A drone of 103 kg stands on four legs, each leaning 27.3° from the vertical and bearing 253 N, or about three times as much in a hard landing on slippery ground. Along the leg from the middle of the foot's sole, a rubber foot with a 29.3 mm bore takes it from 22 mm upward and is crossed by an M5 bolt at 88 mm; a bracket sleeve sits from 312 to 406 mm with tapping screws of 4.2 mm at 324 and 394 on one side, parallel to the foot's bolt; a slit clamping socket of 30.1 mm bore begins at 617 mm and is at least 53 mm deep. Mud, fertiliser and hosing are normal, and 32,000 are used a year.

The neighbours ask for a 30 mm round member, and a plain tube can be replaced after a bad landing by loosening the clamp and a few screws. The wall follows from bending at the socket's mouth.

Across the leg the load is 253 × sin 27.3° = 116 N. Over 617 mm that makes 72 N·m; with a 2 mm wall the stress is 62 MPa standing and about 190 in a hard landing, below the 240 MPa yield of 6061-T6.

It runs from 22 to 670 mm, which leaves 53 mm in the clamp. The foot's bolt gets a 5.2 mm hole through both walls, low down where bending is small. The bracket's screws cut their own thread in 3.3 mm holes in one wall.

The tube is sawn, drilled in a jig and painted.

The part in build123d (millimetres):

```python
"""Landing leg."""

from math import acos, cos, radians, sin, tan
from build123d import *

TAP_DRILL = {2.5: 2.05, 3: 2.5, 4: 3.3, 5: 4.2, 6: 5, 8: 6.8, 10: 8.5}
LEG_TOP, LEG_SPLAY, LEG_RAKE, LEG_D, LEG_WALL, FOOT_R = (102, 168, 622), 20.5, 18.5, 30, 2, 18.5
LEG_LONG = (LEG_TOP[2] - FOOT_R) / cos(radians(LEG_SPLAY)) / cos(radians(LEG_RAKE))
LEG_START = 22
LEG_END = LEG_LONG - 9
FOOT_BOLT = 88
SLEEVE_SCREWS = (324, 394)
SIDE = Plane((0, 0, 0), (1, 0, 0), (0, -1, 0))      # sketches in x and z


def level(on, height):
    """The sketch plane at that z, or at that y for SIDE."""
    return on.offset(-height if on is SIDE else height)


def outline(points, radius=0):
    """A face from corners (x, y) or (x, y, radius)."""
    corners, edges = [], []
    for k, p in enumerate(points):
        at, r = Vector(p[:2]), p[2] if len(p) > 2 else radius
        a, b = ((Vector(points[i % len(points)][:2]) - at).normalized() for i in (k - 1, k + 1))
        half = acos(max(-1, a.dot(b))) / 2
        corners.append((at + a * (r / tan(half)), at + (a + b).normalized() * (r / sin(half) - r), at + b * (r / tan(half))) if r else (at,))
    for here, after in zip(corners, corners[1:] + corners[:1]):
        if len(here) == 3:
            edges.append(Edge.make_three_point_arc(*here))
        if (after[0] - here[-1]).length > 1e-6:
            edges.append(Edge.make_line(here[-1], after[0]))
    return Face(Wire(edges))


def turned(profile, about=Axis.Z):
    """A profile of (radius, z) revolved about z, or of (x, radius) about x."""
    return Solid.revolve((SIDE if about == Axis.Z else Plane.XY) * outline(profile), 360, about)


def cut(*solids):
    add([s for part in solids for s in part.solids()], mode=Mode.SUBTRACT)


def join(*solids):
    add([s for part in solids for s in part.solids()])


def hole(at, along, d, depth, tap=0, ream=False):
    """A drilled hole, full size to that depth; tap: the depth of its thread."""
    return {"at": tuple(at), "along": tuple(along), "d": d, "depth": depth, "tap": tap, "ream": ream}


def drill(holes):
    tools = []
    for h in holes:
        r = h["d"] / 2
        core = TAP_DRILL[h["d"]] / 2 if h["tap"] else r
        thread = [(r, h["tap"]), (core, h["tap"])] if h["tap"] else []
        tools.append(Plane(h["at"], z_dir=h["along"]) * turned([(0, -0.5), (r, -0.5), *thread, (core, h["depth"]), (0, h["depth"] + 0.6 * core)]))
    cut(*tools)


def ring(bore, outside, start, end, on=Plane.XY):
    with BuildPart() as part:
        with BuildSketch(level(on, start)):
            Circle(outside / 2)
            Circle(bore / 2, mode=Mode.SUBTRACT)
        extrude(amount=start - end if on is SIDE else end - start)
    return part.part


LEG_HOLES = [*[hole((0, s * LEG_D / 2, FOOT_BOLT), (0, -s, 0), 5.2, 4) for s in (1, -1)], *[hole((0, -LEG_D / 2, z), (0, 1, 0), 3.3, 4) for z in SLEEVE_SCREWS]]
outside = LEG_D
wall = LEG_WALL
start = LEG_START
end = LEG_END
on = Plane.XY
holes = LEG_HOLES

with BuildPart() as part:
    join(ring(outside - 2 * wall, outside, start, end, on))
    drill(holes)

result = part.part
```
